- Job: the fixed lower wall of a drum in which a carousel turns on a bench-top laboratory robot.
- Datum: drum axis and deck surface; a conveyor arrives at 180 degrees.
- A rim plate, 6 mm thick and 197.95 mm in radius, is welded inside, its top 66 mm above the deck.
- Four feet are welded outside at deck level, at 36, 126, 216 and 306 degrees.
- The conveyor's cleats pass at radius 201.8 mm, 64 mm up, at 180 degrees.
- A guarded belt drive crosses the wall between 163.4 and 172 degrees, from 25.5 mm above the deck upward. Its motor and bracket are lowered in from above.
- An M5 threaded sensor passes through at 180 degrees, 50.5 mm up.
- Load: a 1.2 kg cover; the whole 20 kg machine if someone lifts it by the drum.
- Wiped with disinfectant. 20 a year.

The rim fixes the inside at 198 mm and the cleats limit the outside, so 2 mm of wall is what fits: at a radius of 200 mm the cleats still clear it by 1.8 mm.

I cut it as a flat strip, 66 mm wide, in 5052, which rolls and welds well. The laser makes the openings while the strip is flat; then it is rolled and closed with one seam. Twenty a year would not repay a forming tool.

The opening for the drive runs from 162 to 173 degrees and is open at the top, so the drive can come down into it. It starts 24 mm above the deck, 1.5 mm under the guard. The strip left below keeps the ring closed. The sensor's hole is 5.3 mm.

The model, in FreeCAD:

```python
"""Ring band."""

import math
import FreeCAD as App
import Part
from FreeCAD import Vector

DECK_Z = 188
DRUM_R = 200
RING_TOP = 254
RING_T = 2
DRIVE_NOTCH, DRIVE_NOTCH_Z = (162, 173), 212  # way through the ring for the belt's drive
CLEAT_SENSOR_Z = 238.5
CLEAT_SENSOR_HOLE = 5.3


def polar(radius, angle, z=0):
    a = math.radians(angle)
    return Vector(radius * math.cos(a), radius * math.sin(a), z)


def wedge(start, end, z, height, radius=2 * DRUM_R):
    centre = Vector(0, 0, z)
    points = [centre, *(polar(radius, start + (end - start) * k / 4, z) for k in range(5)), centre]
    return Part.Face(Part.makePolygon(points)).extrude(Vector(0, 0, height))


def band(thickness, height, notch, notch_from, notch_to):
    shell = Part.makeCylinder(DRUM_R, height).cut(Part.makeCylinder(DRUM_R - thickness, height))
    return shell.cut(wedge(*notch, notch_from, notch_to - notch_from))


ring = band(RING_T, RING_TOP - DECK_Z, DRIVE_NOTCH, DRIVE_NOTCH_Z - DECK_Z, RING_TOP - DECK_Z)
sensor_hole = Part.makeCylinder(
    CLEAT_SENSOR_HOLE / 2,
    2 * RING_T,
    Vector(-DRUM_R - 1, 0, CLEAT_SENSOR_Z - DECK_Z),
    Vector(1, 0, 0),
)
ring = ring.cut(sensor_hole)

result = ring
Part.show(result)
```
